- A hard stop inside the gear room of a motor-driven swivel on a fire monitor.
- It sits on a 90 mm spindle, between the spindle's shoulder and a worm wheel 10 mm further along. The wheel must end up on its worm's centre.
- An 8 × 7 key stands 3 mm out of the spindle. Its rounded end leaves 5 mm of full width beside this part.
- A screw in the housing points at the axis, 5 mm beyond the shoulder. Its tip is 8.5 mm in diameter and 6.25 mm long, and ends 54.5 mm from the axis. Behind the tip comes its M12 thread.
- The swivel may turn 54° each way from a middle that lies a quarter turn from the key.
- The motor can push against the stop with 170 N m.
- The room is 128 mm across and greased.
- Two per monitor, 200 a year.

The ring must do two things: stop the screw's tip at both ends, and set the wheel's height. It is laser-cut from S355 and faced on both sides to 10 mm, since a cut plate's thickness alone would not put the wheel on its worm.

The rim has a radius of 60, which leaves 4 mm to the room. Over the gap it drops to 53.5, so the tip runs 1 mm clear of the floor and meets over 5 mm of rim at each end. The screw's thread begins 60.75 mm from the axis, and at the gap's ends the rim reaches 59.85 mm along the screw, 0.9 mm short of it. A rim of 61 would reach 60.85 mm, and catch the thread by 0.1 mm before it met the tip. The gap is half a tip wider than 54° each way, and its ends are cut parallel to the tip, so they meet along a line. The push there is 170 N m / 0.057 m = 3.0 kN.

The bore is 90.3, with a keyway 8.1 wide. The key is the weak spot: 3.7 kN on 2.85 × 5 mm is about 260 MPa. In S235, which yields at 235, a full-torque hit may bruise the keyway. Switches should stop the motor first, but the stop is there for the day a switch fails, so S235 is too weak by about a tenth. The plate is therefore S355: its yield of 355 is nearly 1.4 times the pressure.

The model, in FreeCAD:

```python
"""Stop ring."""

import math
import FreeCAD as App
import Part
from FreeCAD import Vector

SWING = 54
SWIVEL_BEARING = (90, 116, 13)
STOP_T = 10  # S355 plate, faced on both sides
STOP_RADII = (53.5, 60)  # the gap's floor, and the rim, which stays clear of the screw's thread
STOP_DOG = (8.5, 6.25)
WHEEL_KEY = (90, 8, 7, 4, 36, 44)  # DIN 6885: shaft, width, height, depth in the shaft, length, middle along the spindle


def way(angle, z=0):
    return Vector(math.cos(math.radians(angle)), math.sin(math.radians(angle)), z)


WHEEL_KEYWAY = WHEEL_KEY[0] / 2 + 3.3  # DIN 6885

floor, rim = STOP_RADII


def gap_corner(radius, side):
    """Corner of the gap at a radius; its ends are parallel to the dog's middle line at full swing."""
    half_dog = (STOP_DOG[0] + 0.05) / 2
    return way(-90 + side * (SWING + math.degrees(math.asin(half_dog / radius)))) * radius


rim_left, rim_right = gap_corner(rim, -1), gap_corner(rim, 1)
floor_left, floor_right = gap_corner(floor, -1), gap_corner(floor, 1)
outline = Part.Wire([
    Part.Arc(rim_right, Vector(0, rim, 0), rim_left).toShape(),
    Part.LineSegment(rim_left, floor_left).toShape(),
    Part.Arc(floor_left, Vector(0, -floor, 0), floor_right).toShape(),
    Part.LineSegment(floor_right, rim_right).toShape(),
])
ring = Part.Face(outline).extrude(Vector(0, 0, STOP_T))

# bore with its keyway
bore = SWIVEL_BEARING[0] / 2 + 0.15
half_key = (WHEEL_KEY[1] + 0.1) / 2
key_x = math.sqrt(bore**2 - half_key**2)
p1 = Vector(key_x, half_key, 0)
p2 = Vector(key_x, -half_key, 0)
p3 = Vector(WHEEL_KEYWAY, -half_key, 0)
p4 = Vector(WHEEL_KEYWAY, half_key, 0)
opening = Part.Wire([
    Part.Arc(p1, Vector(-bore, 0, 0), p2).toShape(),
    Part.LineSegment(p2, p3).toShape(),
    Part.LineSegment(p3, p4).toShape(),
    Part.LineSegment(p4, p1).toShape(),
])
ring = ring.cut(Part.Face(opening).extrude(Vector(0, 0, STOP_T)))

result = ring
Part.show(result)
```
